Upper case of a syringe pump, 1,200 a year. Millimetres: x from the middle, y from the front, z from the bench.

It closes over a steel tray, 234 wide from z 6, whose rear panel reaches z 60 and carries sockets up to z 56. 2.9 mm tapping screws come from below at (±86, 8.5) and M3 screws from behind at x ±107, z 30.

On its deck, z 66, stand blocks, 27 x 90 at (-97, 118) and 51 x 90 at (85, 118), on 1 mm foam to be squeezed 30%. Through it pass 7 mm steel pillars, 2.5 long, at (-103.5/-90.5, 80/156) and (74.5/103.5, 89.5/146.5), 8 mm guides at (74.5, 79/157) and a belt needing 32 x 25 at (89.5, 118). The pillars stand on a 2 mm steel plate that lies against the deck from below, from x -109 to 110 and y 66 to 164.

A sloped 226 x 68 keypad, 1.4 thick, has an 89 x 48 window at x 6.5; the display behind is held by 2.2 mm tapping screws at 106 x 54. Only the keypad's top film is 68 high; the layers under it end 1.7 short at the upper edge. The panel must be open behind the key board's socket at (-92, 24) and the lamps at (-105.5, 24) and (-104/-83/-62, -16.5), measured along the panel from the keypad's middle. Mains inside, splashes and ethanol outside.

Splashes must stay away from mains parts, so I make the case as one injection moulding, with no seam around deck or keypad. PC-ABS V0 is flame-retardant, and 1,200 a year can carry the mould.

It leaves the mould vertically. The side walls are 2.5 mm thick with 1 degree of draft. The panel slopes at 45 degrees. Its recess is 1.7 mm deep, for the 1.4 mm keypad and its bond lines, and leaves a 2 mm wall behind. The recess's upper wall stands nearly upright, because one square to the panel would lock in the mould.

The deck is 2.5 mm thick, as long as the pillars, so the blocks' screws clamp steel and not plastic. Seats 0.7 mm deep squeeze the 1 mm foam by 30%. The rear wall is open over about 200 mm for the sockets.

The two rear screw holes and the display's four lie across the mould's pull, so they are drilled afterwards.

CAD program (CadQuery, mm):

```python
"""Housing."""

import cadquery as cq
from math import cos, radians, sin, tan

WIDTH, DEPTH, RIM, LIP, DECK = 240, 170, 6, 19, 66
WALL, PANEL_WALL, DRAFT, EDGE_R, INNER_R, DECK_R = 2.5, 2, 1, 2.5, 1, 7
SLOPE, PANEL_LENGTH = 45, 79
PANEL = cq.Plane((0, 0, LIP), (1, 0, 0), (0, -sin(radians(SLOPE)), cos(radians(SLOPE))))
RIDGE = cq.Plane(PANEL.toWorldCoords((0, PANEL_LENGTH, 0)), (1, 0, 0), PANEL.yDir)
NOTCH_W, NOTCH_TOP = 202, 58  # opening for the rear panel
FLOOR_SCREWS = [(-86, 8.5), (86, 8.5)]
GASKET_SEAT = 0.7
GASKET_R = 3
PAD_W, PAD_H, PAD_UP, RECESS = 226, 68, 37.5, 1.7  # the recess leaves room for the bond lines
KEYPAD = cq.Plane(PANEL.toWorldCoords((0, PAD_UP, 0)), PANEL.xDir, PANEL.zDir)
WINDOW_X = 6.5
WINDOW_W = 89
WINDOW_H = 48
CROSS_X = -74.5
RUN_Y = -20.5
RUN_PITCH = 21
RUN_KEYS = [(CROSS_X + i * RUN_PITCH, RUN_Y, 14, 7.5) for i in (-1, 0, 1)]  # x, y, width, height
LAMPS = [(-105.5, 24), *[(x - 8.5, y + 4) for x, y, _, _ in RUN_KEYS]]
TAIL = (-92, 24)  # the key board's socket
PANEL_OPENINGS = [(WINDOW_X, 0, WINDOW_W + 2, WINDOW_H + 2), (TAIL[0] - 2, TAIL[1], 29, 13), *[(x, y, 4.5, 8.5) for x, y in LAMPS[1:]]]
LCD_SEAT = 9
LCD_SCREWS = [(WINDOW_X + 53 * i, 27 * j) for i in (-1, 1) for j in (-1, 1)]
AXIS_Y = 118
BLOCK_W = 90
END_X = -110.5
END_L = 27
HOLDER_L = 51
HOLDER_X = -END_X - HOLDER_L
BUSH_D = 8
THRUST_W = 6
THRUST_X = 4.5
CIRCLIP_ROOM = 3.5
CIRCLIP_X = THRUST_X + THRUST_W
POCKET_L, POCKET_W, POCKET_R = 32, 25, 4.5  # the room that the belt needs
POCKET_X = CIRCLIP_X + CIRCLIP_ROOM + POCKET_L / 2
END_SCREWS = [(x, y) for x in (7, 20) for y in (-38, 38)]
HOLDER_SCREWS = [(x, y) for x in (15, 44) for y in (-28.5, 28.5)]
PILLAR_D = 7
CLAMP_X = 15
POST_Y = 39
SHEET = 1.5
FLOOR = RIM + SHEET
REAR = cq.Plane((0, DEPTH - WALL, RIM), (-1, 0, 0), (0, cos(radians(DRAFT)), sin(radians(DRAFT))))
REAR_SCREWS = [(-107, 24), (107, 24)]


def round_bar(d, start, end, plane, at):
    """Cylinders along the plane's normal, from start to end."""
    return cq.Workplane(plane).workplane(offset=start).pushPoints(at).circle(d / 2).extrude(end - start)


def floor_cones(r0, r1, height):
    cone = cq.Solid.makeCone(r0, r1, height)
    return (
        cq.Workplane("XY", origin=(0, 0, FLOOR))
        .pushPoints(FLOOR_SCREWS)
        .eachpoint(lambda loc: cone.moved(loc), True)
    )


def rounded_rect(w, h, r):
    return cq.Sketch().rect(w, h).vertices().fillet(r)


def above(plane, offset=0):
    """A block that fills everything on the plane's upper side."""
    return cq.Workplane(plane).workplane(offset=offset).rect(600, 600).extrude(300)


def on_deck(x0, points):
    return [(x0 + x, AXIS_Y + y) for x, y in points]


DECK_SCREWS = on_deck(END_X, END_SCREWS) + on_deck(HOLDER_X, HOLDER_SCREWS)
POSTS = [(CLAMP_X, -POST_Y), (CLAMP_X, POST_Y)]


def drafted(inset, top):
    return (
        cq.Workplane("XY", origin=(0, DEPTH / 2, RIM))
        .rect(WIDTH - 2 * inset, DEPTH - 2 * inset)
        .extrude(top - RIM, taper=DRAFT)
    )


def housing_outside():
    bezel = (
        drafted(0, DECK + 20)
        .cut(above(PANEL))
        .cut(above(RIDGE))
        .edges()
        .filter(lambda e: e.Center().z > RIM + 1)
        .fillet(EDGE_R)
    )
    return (
        drafted(0, DECK)
        .faces(">Z")
        .edges("|Y")
        .fillet(DECK_R)
        .edges()
        .filter(lambda e: e.Center().y > DEPTH - 2 and e.Center().z > RIM + 1)
        .fillet(EDGE_R)
        .intersect(above(RIDGE, -2 * EDGE_R))
        .union(bezel)
    )


def housing_room():
    bezel = drafted(WALL, DECK + 20).cut(above(RIDGE, -WALL))
    room = (
        drafted(WALL, DECK - WALL)
        .faces(">Z")
        .edges("|Y")
        .fillet(DECK_R - WALL)
        .union(bezel)
        .cut(above(PANEL, -RECESS - PANEL_WALL))
    )
    rear = room.faces(">Y").val()
    panel = room.faces(cq.selectors.ParallelDirSelector(PANEL.zDir)).val()
    edges = [e for e in rear.Edges() + panel.Edges() if e.Center().z > RIM + 1]
    room = room.newObject(edges).fillet(INNER_R)
    for x, y in LCD_SCREWS:  # bosses for the display; they stand along the mould's pull
        seat = KEYPAD.toWorldCoords((x, y, -LCD_SEAT))
        boss = (
            cq.Workplane("XY", origin=(seat.x, seat.y - 1.5, seat.z - 6))
            .placeSketch(rounded_rect(4.2, 7.5, 1.5))
            .extrude(18, taper=-DRAFT)
            .intersect(above(KEYPAD, -LCD_SEAT))
        )
        room = room.cut(boss)
    return room.cut(floor_cones(3, 3.3, 25))


def keypad_recess():
    """Its upper wall stands along the mould's pull."""
    half = PAD_H / 2 + 0.3
    return (
        cq.Workplane(cq.Plane(KEYPAD.origin, KEYPAD.yDir, KEYPAD.xDir))
        .polyline([(-half, 0), (-half, -RECESS), (half - RECESS + 0.3, -RECESS), (half + 0.4, 0)])
        .close()
        .extrude(PAD_W / 2 + 0.3, both=True)
    )


def panel_opening(x, y, w, h):
    return (
        cq.Workplane(KEYPAD)
        .workplane(offset=-RECESS)
        .pushPoints([(x, y)])
        .placeSketch(rounded_rect(w, h, 2))
        .extrude(-PANEL_WALL)
    )


def deck_openings():
    openings = (
        cq.Workplane("XY", origin=(0, 0, DECK - WALL))
        .pushPoints(DECK_SCREWS)
        .circle(PILLAR_D / 2 + 0.3)
        .extrude(WALL)
        .pushPoints(on_deck(HOLDER_X, POSTS))
        .circle(BUSH_D / 2 + 0.4)
        .extrude(WALL)
        .pushPoints([(HOLDER_X + POCKET_X, AXIS_Y)])
        .placeSketch(rounded_rect(POCKET_L, POCKET_W, POCKET_R))
        .extrude(WALL)
    )
    for x, length in ((END_X, END_L), (HOLDER_X, HOLDER_L)):  # seats for the gaskets
        seat = (
            cq.Workplane("XY", origin=(x + length / 2, AXIS_Y, DECK))
            .placeSketch(rounded_rect(length, BLOCK_W, GASKET_R))
            .extrude(-GASKET_SEAT)
        )
        openings = openings.union(seat)
    return openings


def rear_notch():
    bottom, height = NOTCH_W / 2 + 1, NOTCH_TOP - RIM + 1
    top = bottom - height / tan(radians(87))
    return (
        cq.Workplane(REAR)
        .workplane(offset=-1)
        .polyline([(-bottom, -1), (bottom, -1), (top, height - 1), (-top, height - 1)])
        .close()
        .extrude(WALL + 2)
    )


def housing_moulding():
    body = housing_outside().cut(housing_room()).cut(keypad_recess()).cut(deck_openings())
    for opening in PANEL_OPENINGS:
        body = body.cut(panel_opening(*opening))
    return body.cut(rear_notch()).cut(floor_cones(1.2, 1.05, 15))


result = (
    housing_moulding()
    .cut(round_bar(3.4, -1, WALL + 1, REAR, REAR_SCREWS))
    .cut(round_bar(1.8, -LCD_SEAT, 0, KEYPAD, LCD_SCREWS))
)
```
